- Seals a cast connector box to a motor's flat frame, IP65.
- Datum: the middle of the four box screws; X runs along the motor, toward its rear.
- Box foot: from -31.5 to 22.4 mm in X, 43.4 mm wide, corners of 3.5 mm, front edge bowed out by 1.6 mm. Its wall is 2.5 mm thick.
- Four screws, 31.75 mm apart both ways. Round each, a metal land 5.4 mm across holds box and frame 0.8 mm apart.
- Keep open: a 20 x 9 mm lead slot centred at X = 13.6 mm, long side across, with the lip of its rubber grommet, which covers 22.4 x 11.4 mm of the frame and stands 1.2 mm high; and an earth terminal 8 mm wide at X = -23 mm, 6.5 mm off centre.
- Coolant splash outside, motor heat inside.
- 6,000 a year.

The lands fix the closed gap at 0.8 mm. Sheet of 1.0 mm is therefore squeezed by a fifth, whatever the screws' torque. NBR resists coolant and oil.

The outline follows the box foot, so nothing sticks out and the edge shows if the gasket lies askew. Holes of 5.6 mm pass the lands with 0.1 mm all round.

The window is a cross. Its long arm is 23 mm wide and runs from -28.3 to 19.7 mm, which frees the earth terminal and the lead slot with its grommet's lip. The short arm widens to 37 mm between the screws. What remains is a rim at least 2.7 mm wide, more than the 2.5 mm wall above it, and a pad at each corner with 1.6 mm of rubber between the hole and the long arm, and 2 mm between the hole and the short one. The pads join the rim, so the gasket stays one piece that is easy to lay.

The grommet's lip sets the long arm's width and its rear end, as it reaches 11.2 mm off centre and 19.3 mm to the rear. With 2 mm of rubber beside the long arm too, and a rear rim of 3.1 mm, the gasket overlaps the lip by 0.1 mm at both ends and touches it at the rear, so it may not lie flat. The wider and longer arm gives the lip 0.3 mm of room at both ends and 0.4 mm at the rear.

A flat shape of one thickness needs only a steel-rule die.

The part in OpenSCAD (millimetres):

```openscad
// Box gasket.

$fn = 96;

GASKET_T = 1.0;
GASKET_HOLE_D = 5.6;
BOX_WALL = 2.5;
BOX_BOW = 1.6;
BOX_R = 3.5;
BOX_FOOT = [31.5, 22.4, 43.4];  // before and behind the middle of the screws, and width
POWER_SHELL = [41.3, 31.75, 34.9, 31.8, 5, 2.4, [[0, 1], [9, 7]]];

eps = 0.01;

function square_of(spacing) =
    [for (p = [[1, 1], [-1, 1], [-1, -1], [1, -1]]) p * spacing / 2];

POWER_SCREWS = square_of(POWER_SHELL[1]);

// The connector box's section at its foot; its front wall is bowed.
module box_outline() {
    front = -BOX_FOOT[0];
    rear = BOX_FOOT[1];
    half = BOX_FOOT[2] / 2;
    bow_r = (half * half + BOX_BOW * BOX_BOW) / (2 * BOX_BOW);

    offset(r = BOX_R) offset(delta = -BOX_R)
        intersection() {
            translate([front - 2 * BOX_BOW, -half])
                square([rear - front + 2 * BOX_BOW, 2 * half]);
            translate([front - BOX_BOW + bow_r, 0])
                circle(r = bow_r, $fn = 720);
        }
}

// The opening in the box's gasket: it leaves a pad round each screw.
module box_gasket_window() {
    front = BOX_WALL + 0.7 - BOX_FOOT[0];
    rear = BOX_FOOT[1] - 2.7;
    half = BOX_FOOT[2] / 2 - 3.1;
    pad = POWER_SHELL[1] / 2 - GASKET_HOLE_D / 2 - 2;
    arm = 11.5;  // half the long arm's width; this and the rear end clear the grommet's lip, which reaches 11.2 and 19.3
    r = 1;  // inner and outer corners

    offset(r = r) offset(r = -2 * r) offset(delta = r)
        union() {
            translate([front, -arm]) square([rear - front, 2 * arm]);
            square([2 * pad, 2 * half], center = true);
        }
}

difference() {
    linear_extrude(GASKET_T) box_outline();
    translate([0, 0, -eps])
        linear_extrude(GASKET_T + 2 * eps) box_gasket_window();
    for (p = POWER_SCREWS)
        translate([p[0], p[1], -eps])
            cylinder(d = GASKET_HOLE_D, h = GASKET_T + 2 * eps);
}
```
